Ten free hinges let the shoulders of a worn lifting frame follow the wearer. Each has a pin that must be held endways by a cap.

Six hinges have a 15 mm pin in a lug. The pin ends 0.5 mm below the lug's face and has an M6 thread in its end. The cap must bear on the lug and draw the pin home.

Four slimmer hinges have a 12 mm pin with a 6 to 6.6 mm bore. There the cap sits on the pin's end and keeps in a plastic washer of 19 mm outside diameter, which lies on a boss 24 mm wide.

- One cap for both kinds.
- The M6 screw pulls with up to 7 kN.
- Sleeves and cables brush past, so nothing may catch.
- 200 a year.

One plain disc can serve both kinds of hinge, so I turn it from 7075 bar, 24 mm across. On the larger hinges it overlaps the 15 mm hole by 4.5 mm all round. On the slim ones it covers the 19 mm washer and ends flush with the boss.

The slim pin presses hardest. The cap bears there only on a ring of about 11 outside and 6.6 inside, some 61 mm², so 7 kN gives 115 MPa. That is easy for 7075.

It is 4.5 mm high. A countersunk M6 head is 13.4 across and needs 3.4 mm of cone, which leaves 1.1 mm of straight hole under it. The head lies flush, and a chamfer of 1.5 mm takes away the edge that a sleeve could catch on. The second face is turned to length in a collet.

CAD program (FreeCAD, mm):

```python
"""Hinge cap."""

import FreeCAD as App
import Part
from FreeCAD import Vector

CLEARANCE = {2.5: 2.9, 3: 3.4, 4: 4.5, 5: 5.5, 6: 6.6}
SUNK_HEAD = 2.24  # ISO 10642: head over thread
HINGE_CAP = (24, 4.5)


def drilled(shape, d, depth, top):
    return shape.cut(Part.makeCylinder(d / 2, depth, Vector(0, 0, top - depth)))


def countersunk(shape, d, depth, top):
    shape = drilled(shape, CLEARANCE[d], depth, top)
    head = SUNK_HEAD * d / 2
    return shape.cut(Part.makeCone(0, head, head, Vector(0, 0, top - head)))


def make_hinge_cap():
    d, high = HINGE_CAP
    # its screw draws the larger pin home in its lug, and holds the cap on the end of the slim one
    cap = Part.makeCylinder(d / 2, high)
    cap = cap.makeChamfer(1.5, [e for e in cap.Edges if abs(e.CenterOfMass.z - high) < 1e-6])
    return countersunk(cap, 6, high, high)


result = make_hinge_cap()
Part.show(result)
```
